Please design the motor-driven gear of a small oil pump, with its shaft. It turns at 1,340 rpm with an equal mate 12.6 mm away, and the pair must sweep at least 0.4 cc a turn against 30 bar.

Heights are from the upper wall of the gear pocket, up positive.

- Pocket: 14.68 mm across, 5.54 deep.
- Bearing bores: 7 mm, plain cast iron; 23 mm deep above the pocket, 14 mm below it.
- Coupling: its underside is at +29.5, with a slot 3 mm wide and 6.5 deep. It must pass torque but no thrust, and forgive 0.1 mm of offset.

Torque is 0.31 N m. The oil, 50 to 1,000 cSt, is the only lubricant. 1,500 a year.

The pocket and centre distance suit module 1 with 12 teeth. So few teeth would be undercut, which a profile shift of 0.3 prevents (17 teeth need none, and 5/17 is 0.29). Tip diameter is 14.6 mm. At 5.5 mm width the pair sweeps 0.445 cc.

Oil pressure pushes the gear sideways with up to 3 MPa x 14.6 x 5.5 = 240 N, shared by two journals. I make gear and shaft in one piece of 16MnCr5: turned, hobbed, case-hardened and ground. The shaft is thinner than the tooth roots, so the hob runs out freely. Necks 1 mm wide beside the teeth give the grinding wheel room.

The journals are 6.97 mm, with 0.03 of play. That is less than the 0.08 at the tips, so the teeth stay off the pocket wall. Side play is 0.04.

The top ends in a flat tang, 2.75 mm thick. It has 0.25 mm of play in the slot and stops 1 mm short of its floor, so no thrust passes.

CAD program (FreeCAD, mm):

```python
"""Drive gear. Here z = 0 is the lower face of the teeth, 5.52 mm below the upper wall of the pocket; up is positive."""

from math import acos, cos, pi, radians, sin, tan
import FreeCAD as App
import Part
from FreeCAD import Vector

DRIVE_SLOT_W = 3
EDGE = 0.5
MODULE, TEETH, SHIFT, PRESSURE_ANGLE, GEAR_W = 1, 12, 0.3, 20, 5.5
TIP_D = MODULE * (TEETH + 2 + 2 * SHIFT)
JOURNAL_BORE, JOURNAL_L, DRIVE_SHAFT_L, NECK_D, NECK_W, TANG_L = 7, 11, 35, 6.5, 1, 7
TANG_W = DRIVE_SLOT_W - 0.25  # the play takes up 0.12 of offset between motor and pump
RUNNING_PLAY = 0.03
JOURNAL_D = JOURNAL_BORE - RUNNING_PLAY


def rod(d, z0, z1):
    return Part.makeCylinder(d / 2, z1 - z0, Vector(0, 0, z0))


def gear_outline():
    pressure, pitch_r = radians(PRESSURE_ANGLE), MODULE * TEETH / 2
    base_r, root_r = pitch_r * cos(pressure), TIP_D / 2 - 2.25 * MODULE
    base_half = (pi / 2 + 2 * SHIFT * tan(pressure)) / TEETH + tan(pressure) - pressure
    radii = [base_r + (TIP_D / 2 - base_r) * (k / 5) ** 1.5 for k in range(6)]
    flank = [(r, base_half - tan(acos(base_r / r)) + acos(base_r / r)) for r in radii]

    def spline(points):
        curve = Part.BSplineCurve()
        curve.interpolate(points)
        return curve.toShape()

    edges = []
    for k in range(TEETH):
        def at(r, a):
            return Vector(r * cos(a + 2 * pi * k / TEETH), r * sin(a + 2 * pi * k / TEETH), 0)

        rising, falling = [at(r, -a) for r, a in flank], [at(r, a) for r, a in flank]
        edges += [
            spline(rising),
            Part.Arc(rising[-1], at(TIP_D / 2, 0), falling[-1]).toShape(),
            spline(falling[::-1]),
            Part.Arc(falling[0], at(root_r, pi / TEETH), at(base_r, 2 * pi / TEETH - base_half)).toShape(),
        ]
    return Part.Face(Part.Wire(edges))


def make_idler_gear(upper=JOURNAL_L):
    gear = rod(JOURNAL_D, -JOURNAL_L, GEAR_W + upper)
    gear = gear.makeChamfer(EDGE, [e for e in gear.Edges if isinstance(e.Curve, Part.Circle)])
    gear = gear.cut(rod(TIP_D, -NECK_W, GEAR_W + NECK_W))
    neck = rod(NECK_D, -NECK_W, GEAR_W + NECK_W)
    teeth = gear_outline().extrude(Vector(0, 0, GEAR_W))
    return gear.fuse(neck).fuse(teeth).removeSplitter()


gear = make_idler_gear(DRIVE_SHAFT_L)
for x in (-TANG_W / 2 - JOURNAL_D, TANG_W / 2):
    corner = Vector(x, -JOURNAL_D, GEAR_W + DRIVE_SHAFT_L - TANG_L)
    gear = gear.cut(Part.makeBox(JOURNAL_D, 2 * JOURNAL_D, TANG_L, corner))

result = gear
Part.show(result)
```
